Between the two side plates of a robot's thigh a cross bar is needed, to make them one stiff link.

Datum: centre of the bar; z runs from plate to plate, x along the thigh, +y is the underside.
- The plates' inner faces are at z = ±24.5. Each takes an M2.5 x 10 screw on the axis, of which about 4.8 mm stands out inside, and 3 x 10 mm dowels at x = ±7 that enter the plate by 5 mm.
- A servo drives only one of the plates; up to 2 N m passes through the bar to the other.
- The neighbouring links turn about axes at x = ±31, and their corners sweep a radius of 19.7 mm.
- A flat servo lead, 1.3 x 3.9 mm with its plug already fitted, runs along the underside near z = 13 and must not hang into the joints.
- The owner must be able to make a spare at home. 120 pieces a year.

The neighbours leave 31 - 19.7 = 11.3 mm on each side of the centre. The bar is a rounded lozenge 21 mm long and 14 mm wide, which clears them by 0.8 mm. That is tight, but it lets the dowels stand 14 mm apart.

At 2 N m each dowel takes 2 / 0.014 = 143 N, about 10 MPa on the plastic. The screw therefore only clamps, in a heat-set M2.5 insert, and the dowels carry the twist. Their holes are reamed to 2.98 mm for a press fit, 5 mm deep.

It is PETG, printed upright, so both ends come out flat and parallel without supports under them. A brim steadies the small foot. The +z end is on top, so that the lip of the lead's slot grows from below. The slot's roof at z = 16.5 still juts out 4 mm over air: it needs a support, picked out afterwards, or it sags into the slit.

For the lead there is a slot 2 x 6 mm in the underside, entered through a 1.6 mm slit. The lead slips in edgewise, turns flat and stays, and its plug never has to pass through.

The part in OpenSCAD (millimetres):

```openscad
// Femur spacer. Its middle is the origin; +y is the femur's underside.

$fn = 96;

eps = 0.01;
LEAD_IN = 0.4;
GAP = 49;  // between the femur's two side plates
DOWEL_L = 10;
DOWEL_X = 7;
DOWEL_REAM = 2.98;
DOWEL_DRILL = 2.8;
DOWEL_DEPTH = 6.4;
SPACER_R = 7;
SPACER_END_R = 3.5;
KEEPER_Y = 4;  // slot for the knee lead
KEEPER_Z = 13.5;

// A stepped hole down from z = 0, with a lead-in.
module dowel_bore() {
    ream_r = DOWEL_REAM / 2;
    drill_r = DOWEL_DRILL / 2;
    rotate_extrude()
        polygon([
            [0, eps],
            [ream_r + LEAD_IN, eps],
            [ream_r + LEAD_IN, 0],
            [ream_r, -LEAD_IN],
            [ream_r, -DOWEL_L / 2],
            [drill_r, -DOWEL_L / 2],
            [drill_r, -DOWEL_DEPTH],
            [0, -DOWEL_DEPTH]
        ]);
}

module end_holes() {
    translate([0, 0, -7])
        cylinder(r = 1.75, h = 7 + eps);  // heat-set insert M2.5
    for (side = [1, -1])
        translate([side * DOWEL_X, 0, 0])
            dowel_bore();
}

// the knee lead slips edgewise into this keeper
module keeper() {
    rotate([90, 0, 90])
        linear_extrude(height = 4 * DOWEL_X, center = true)
            polygon([
                [-1, -3], [1, -3], [1, 1.4],
                [SPACER_R, 1.4], [SPACER_R, 3], [-1, 3]
            ]);
    for (side = [1, -1])
        translate([side * (DOWEL_X + 2.5), SPACER_R / 2, 0])
            cube([2 * DOWEL_X, SPACER_R, 6], center = true);
}

difference() {
    linear_extrude(height = GAP, center = true)
        hull() {
            circle(r = SPACER_R);
            for (side = [1, -1])
                translate([side * DOWEL_X, 0])
                    circle(r = SPACER_END_R);
        }
    for (flip = [0, 180])
        rotate([flip, 0, 0])
            translate([0, 0, GAP / 2])
                end_holes();
    translate([0, KEEPER_Y, KEEPER_Z])
        keeper();
}
```
